In each of two joints on a bag sealer's telescopic drive shaft, a pin must hinge a steel fork to a bronze block while the shaft turns at 80 rpm and leans by up to 25 degrees. The fork is 22 mm across with a 12.2 mm gap, the block in it is 12 mm wide, and both are bored 5 mm; a second pin of 2.5 mm, pressed into the block at right angles, crosses the bore's middle and hinges the other fork. The fork rocks on the pin once a turn, eight hours a day with a little grease monthly, and carries up to 6 N m if the conveyor jams; 6,000 pins are needed a year.

The bores set the diameter, so what is left to choose is the surface, the length and how the pin stays in. Two forces at the fork's ears carry the torque, 16.6 mm apart: 6000 / 16.6 = 361 N each. At the block's face that bends the pin with 361 x 2.3 / 12.1 = 69 MPa, which C45 bears easily.

Wear is the harder demand, since the ears rock on the pin at every turn. The pin is turned from C45, hardened, and ground to 4.98 mm, which leaves 0.02 mm in the bores.

It is 21 mm long, 0.5 mm short of the fork's outside at each end, so no end stands out, and chamfered to go in easily.

A 2.6 mm hole crosses its middle. The 2.5 mm cross pin passes through it and keeps it from sliding out. The hole is loose because the cross pin already grips in the block, and a tight fit in hardened steel as well would need exact alignment.

The model, in CadQuery:

```python
"""Coupling pin."""

import cadquery as cq

TRUNNION_D = 4.98
TRUNNION_HALF = 10.5
CROSS_PIN_FREE = 2.6
FRONT = "XZ"

# A shaft along z with both ends chamfered
pin = (
    cq.Workplane("XY")
    .circle(TRUNNION_D / 2)
    .extrude(TRUNNION_HALF, both=True)
    .faces("|Z")
    .edges()
    .chamfer(0.4)
)

cross_hole = cq.Workplane(FRONT).circle(CROSS_PIN_FREE / 2).extrude(3, both=True)

result = pin.cut(cross_hole)
```
